At each end of a moving bridge a part must join the beam to the carriage that drives it. From the carriage's centre, its top offers M6 threads 82 mm to either side, at 30 and 62 mm ahead and behind, and two 6 mm dowels 81 mm to either side. The beam's centreline lies 48 mm behind that centre; it brings four M8 screws on 100 x 32 mm from above and has 6 mm dowel holes 70 mm to either side. Ahead of the beam another module hangs only 0.5 mm above the part's top face, so nothing may project there. Each end carries about 500 N, and the drive pushes with 1,350 N, three times that at peak. Sixty a year are needed, for indoor use.

Both joints must repeat when the bridge is taken off, so the part is a plate milled from 6061-T6 and anodised, with all dowel holes bored in it. It measures 180 x 198 x 20 mm. The width puts 2.5 mm of metal outside the counterbores of the screws.

Eight M6 screws hold it to the carriage. Their heads sit in 10 mm deep counterbores, well below the face, because of the module 0.5 mm above and because the beam covers half of them. The remaining 10 mm carries the clamping force. The M8 threads go right through the 20 mm.

The lower dowels slip into 6.02 mm holes, and the upper ones are pressed into 5.98 mm holes, so each pin stays in one known part. At peak, 4,050 N on two 6 mm pins is 72 MPa of shear.

The part in FreeCAD (millimetres):

```python
"""Riser. The origin is the middle of its underside, with z up and y to the rear; the carriage's centre lies at y = 14."""

import FreeCAD as App
import Part
from FreeCAD import Vector

CLEAR = {3: 3.4, 4: 4.5, 5: 5.5, 6: 6.6, 8: 9}
HEAD_BORE = {4: 7.6, 5: 9.5, 6: 11}
DOWEL_L, TIGHT, SLIP = {4: 12, 6: 16}, -0.02, 0.02  # ISO 2338 dowels are pressed into a hole reamed under size, and slip into one reamed over size
WING, WING_SCREWS, WING_DOWEL = (72, 90), ((-62, -30, 30, 62), 82), 0
BRIDGE_Y = 165
X_BACK_Y = 177
RISER_W, RISER_L, RISER_T, RISER_Y, RISER_SINK = 180, 198, 20, 151, 10
BEAM_TUBE_W, BEAM_SKIM, BEAM_BOLTS, BEAM_DOWEL = 73.025, 1, (100, 32), 70  # stock tube, milled on its front and underside
BEAM_D = BEAM_TUBE_W - BEAM_SKIM
BEAM_Y = X_BACK_Y + BEAM_D / 2
UP = Vector(0, 0, 1)
DOWN = Vector(0, 0, -1)


def corners(a, b):
    return [(i * a / 2, j * b / 2) for i in (-1, 1) for j in (-1, 1)]


def holes(points, way, d, depth):
    return [Part.makeCylinder(d / 2, depth, Vector(*p), way) for p in points]


def counterbored(points, way, screw, sink, depth):
    return holes(points, way, CLEAR[screw], depth) + holes(points, way, HEAD_BORE[screw], sink)


def dowel_holes(points, way, d, fit, depth=0):
    return holes(points, way, d + fit, depth or DOWEL_L[d] / 2 + 1)


def wing_screws():
    return [(x, s * WING_SCREWS[1]) for x in WING_SCREWS[0] for s in (-1, 1)]


def wing_dowels():
    return [(s * WING_DOWEL, s * sum(WING) / 2) for s in (-1, 1)]


riser = Part.makeBox(RISER_W, RISER_L, RISER_T, Vector(-RISER_W / 2, -RISER_L / 2, 0))
riser = riser.makeFillet(2, [e for e in riser.Edges if e.BoundBox.ZLength > RISER_T / 2])

cuts = counterbored([(y, x + BRIDGE_Y - RISER_Y, RISER_T) for x, y in wing_screws()], DOWN, 6, RISER_SINK, RISER_T)
cuts += dowel_holes([(y, x + BRIDGE_Y - RISER_Y, 0) for x, y in wing_dowels()], UP, 6, SLIP, RISER_T)
cuts += dowel_holes([(s * BEAM_DOWEL, BEAM_Y - RISER_Y, RISER_T) for s in (-1, 1)], DOWN, 6, TIGHT)
cuts += holes([(x, y + BEAM_Y - RISER_Y, 0) for x, y in corners(*BEAM_BOLTS)], UP, 8, RISER_T)

result = riser.cut(cuts)
Part.show(result)
```
